This is the 220 V, 60 Hz input winding of a 900 VA transformer, carrying 4.4 A continuously in a class 130 coil. It is wound on a tube 71.4 x 47.7 mm outside, with 2 mm corners and 65 mm long. The core leg inside has 2,898 mm² of net steel, to be worked at no more than 1.4 T. The window leaves 10 mm for the winding's thickness, of which 1.5 mm must stay free.

A 0.6 mm barrier as long as the tube goes over it, then a second winding with the same end margins. The path round the barrier's edge must be at least 7 mm. Both wire ends finish in splices at one short face of the coil. Measured from the coil's centre, the splices are 57.9 mm out and 12 mm either side, open downward, with their lower ends 15 mm below mid-height. Silicone-coated glass sleeving, 2.2 mm outside and rated 4 kV, covers each end from the winding to its splice. Quantity is 5,000 a year.

Flux sets the turns: 220 / (4.44 x 60 x 0.002898 x 1.39) = 205. Enamelled copper of 1.29 mm carries 4.4 A at 3.4 A/mm².

I layer-wind it with a paper between layers. The wire stops 3.5 mm from each end of the tube, so the path round the barrier is 7.6 mm. That leaves 58 mm of height, which takes 41 turns a layer and makes five layers. With 5% for bulge the build is 7.7 mm, inside the 8.5 mm allowed. The short faces bow out by 1 mm.

The start leaves the first layer at the top, crosses above the paper edges, drops down the short face and loops up into its splice. Five is an odd number, so the finish comes out at the bottom. It crosses under the coil, not over its own turns, and rises straight into the other splice. Where the ends pass the barrier's edge, the path from their wire to the second winding is only about 5.4 mm for the start and 4.6 mm for the finish, so there the sleeving must insulate them: neither end may be left bare. The ends are bent to 3 mm on their middle line, which stretches the enamel about 22%.

The model, in FreeCAD:

```python
"""Primary."""

import math

import FreeCAD as App
import Part
from FreeCAD import Vector

TONGUE = 44.4
WINDOW_H = 1.5 * TONGUE
STACK = 68  # gauged under pressure, to half a sheet
WINDOW_PLAY = 0.5  # at each end, so that the E and I stacks close on each other
LINER_T = 0.3
WRAP_H = WINDOW_H - 2 * WINDOW_PLAY
COIL_H = WRAP_H - 2 * LINER_T
TUBE_PLAY, WEDGE_GAP = 0.45, 0.5  # a flangeless tube with the EI bobbin's bore: 0.9 over the tongue, 1 over the stack
TUBE_R, TUBE_T = 0.8, 1.2
BARRIER_T = 0.6
COVER_T = 0.3
PAD_T = 0.5
MARGIN = 3.5  # the wire stops this far short of the paper's edge
WINDING_H = COIL_H - 2 * MARGIN
LAYER_PAPER, WIRE_ENAMEL = 0.13, 0.08  # a paper between two layers, and what enamel adds to a wire's diameter
BULGE = 1.05  # layers don't lie dead flat on the coil's sides
SLEEVE_WALL = 0.4  # glass sleeving on all four winding ends
ANCHOR_T = 0.2
ANCHOR_BOW = 6.9
WRAP_BOW = 8.2
CORNER_X = STACK / 2 + WEDGE_GAP - TUBE_R
CORNER_Y = TONGUE / 2 + TUBE_PLAY - TUBE_R


class Turn:
    """One face of the coil in plan: its radius round the tube's corners, and how far it bows out at both noses."""

    def __init__(self, r, bow):
        self.r = r
        self.bow = bow

    def grown(self, by, bow=0):
        return Turn(self.r + by, self.bow + bow)

    @property
    def nose_r(self):
        return self.r + (CORNER_Y**2 + self.bow**2) / (2 * self.bow)

    def x(self, y=0):
        sag = self.nose_r - math.sqrt(self.nose_r**2 - y**2) if self.bow else 0
        return CORNER_X + self.r + self.bow - sag


class Winding:
    def __init__(self, inner, bow, layers, turns, wire, bend, volts, amps):
        self.inner = inner
        self.bow = bow
        self.layers = layers
        self.turns = turns
        self.wire = wire
        self.bend = bend  # radius of its ends' middle line: over two diameters, so that the enamel stretches less than a quarter
        self.volts = volts
        self.amps = amps

    @property
    def build(self):
        return BULGE * (self.layers * (self.wire + WIRE_ENAMEL) + (self.layers - 1) * LAYER_PAPER)

    @property
    def sleeve_bore(self):
        return round(self.wire + WIRE_ENAMEL, 1)

    @property
    def sleeve_d(self):
        return self.sleeve_bore + 2 * SLEEVE_WALL

    def at(self, layer):
        """The face that lies over so many layers."""
        return self.inner.grown(self.build * layer / self.layers, self.bow * layer / self.layers)

    @property
    def outer(self):
        return self.at(self.layers)


BORE = Turn(TUBE_R, 0)
PRIMARY = Winding(BORE.grown(TUBE_T), bow=1, layers=5, turns=205, wire=1.29, bend=3, volts=220, amps=4.4)  # 16 AWG
SECONDARY = Winding(PRIMARY.outer.grown(BARRIER_T), bow=1.5, layers=4, turns=107, wire=1.9, bend=4, volts=115, amps=8.2)
COVER = SECONDARY.outer.grown(COVER_T)
PAD = COVER.grown(PAD_T)
ANCHOR = Turn(COVER.r + LINER_T, ANCHOR_BOW)
WRAP = Turn(ANCHOR.r + ANCHOR_T, WRAP_BOW)
LEAD_Y = 12
TAIL_Y = LEAD_Y - 2 * SECONDARY.bend  # where an end drops into the pocket
TAIL_Z = COIL_H / 2 + 2.5  # where it crosses the paper edges
TAIL_PLAY = 0.2
SPLICE_L = 15
SPLICE_X, SPLICE_Z = (PAD.x(LEAD_Y) + WRAP.x(LEAD_Y)) / 2, -15  # its lower end
SHRINK_LAP = 5
TAIL_LOOP_Z = SPLICE_Z - SHRINK_LAP - 1


def plan(turn):
    """All that lies inside a turn."""
    side = CORNER_Y + turn.r
    knee_y = CORNER_Y * turn.nose_r / (turn.nose_r - turn.r) if turn.bow else CORNER_Y
    knee_x = turn.x(knee_y)
    low_knee, high_knee = Vector(knee_x, -knee_y, 0), Vector(knee_x, knee_y, 0)
    if turn.bow:
        nose = Part.Arc(low_knee, Vector(turn.x(), 0, 0), high_knee)
    else:
        nose = Part.LineSegment(low_knee, high_knee)
    middle = (math.atan2(knee_y - CORNER_Y, knee_x - CORNER_X) + math.pi / 2) / 2
    mid_x = CORNER_X + turn.r * math.cos(middle)
    mid_y = CORNER_Y + turn.r * math.sin(middle)
    half = [
        Part.Arc(Vector(CORNER_X, -side, 0), Vector(mid_x, -mid_y, 0), low_knee).toShape(),
        nose.toShape(),
        Part.Arc(high_knee, Vector(mid_x, mid_y, 0), Vector(CORNER_X, side, 0)).toShape(),
        Part.LineSegment(Vector(CORNER_X, side, 0), Vector(-CORNER_X, side, 0)).toShape(),
    ]
    other_half = [e.rotated(Vector(0, 0, 0), Vector(0, 0, 1), 180) for e in half]
    return Part.Face(Part.Wire(half + other_half))


def wound(inner, outer, height):
    up = Vector(0, 0, height)
    ring = plan(outer).extrude(up).cut(plan(inner).extrude(up))
    return ring.translated(Vector(0, 0, -height / 2))


def tail_roots(winding):
    """Where the start leaves the first layer and the finish the last; an odd number of layers finishes at the bottom."""
    clear = winding.sleeve_d / 2 + TAIL_PLAY
    return [Vector(winding.inner.x(TAIL_Y) + clear, TAIL_Y, WINDING_H / 2),
            Vector(winding.outer.x(LEAD_Y) - clear, -LEAD_Y, (-1) ** winding.layers * WINDING_H / 2)]


def rounded_path(points, radius):
    """Edges along the points, with every square corner rounded."""
    edges = []
    start = points[0]
    for before, corner, after in zip(points, points[1:], points[2:]):
        back = (before - corner).normalize()
        ahead = (after - corner).normalize()
        arc_start = corner + back * radius
        arc_mid = corner + (back + ahead) * (radius * (1 - math.sqrt(0.5)))
        arc_end = corner + ahead * radius
        edges.append(Part.LineSegment(start, arc_start).toShape())
        edges.append(Part.Arc(arc_start, arc_mid, arc_end).toShape())
        start = arc_end
    edges.append(Part.LineSegment(start, points[-1]).toShape())
    return edges


def tail_way(winding, root, end_z):
    """An end's way through the margin, over the paper edges and along the pocket; from the top it loops round to rise into its splice."""
    over = math.copysign(TAIL_Z, root.z)
    drop_y, end = math.copysign(TAIL_Y, root.y), Vector(SPLICE_X, math.copysign(LEAD_Y, root.y), end_z)
    if root.z < 0:
        way = rounded_path([root, Vector(root.x, root.y, over), Vector(end.x, end.y, over), end], winding.bend)
    else:
        loop_start = Vector(end.x, drop_y, TAIL_LOOP_Z)
        loop_mid = Vector(end.x, (drop_y + end.y) / 2, TAIL_LOOP_Z - abs(end.y - drop_y) / 2)
        loop_end = Vector(end.x, end.y, TAIL_LOOP_Z)
        way = rounded_path([root, Vector(root.x, root.y, over), Vector(end.x, drop_y, over), loop_start], winding.bend)
        way.append(Part.Arc(loop_start, loop_mid, loop_end).toShape())
        way.append(Part.LineSegment(loop_end, end).toShape())
    return Part.Wire(way)


winding = PRIMARY

coil = wound(winding.inner, winding.outer, WINDING_H)
for root in tail_roots(winding):
    profile = Part.Wire(Part.Circle(root, Vector(0, 0, 1), winding.wire / 2).toShape())
    tail = tail_way(winding, root, SPLICE_Z + SPLICE_L / 2).makePipeShell([profile], True, False)
    coil = coil.fuse(tail)

result = coil.removeSplitter()
Part.show(result)
```
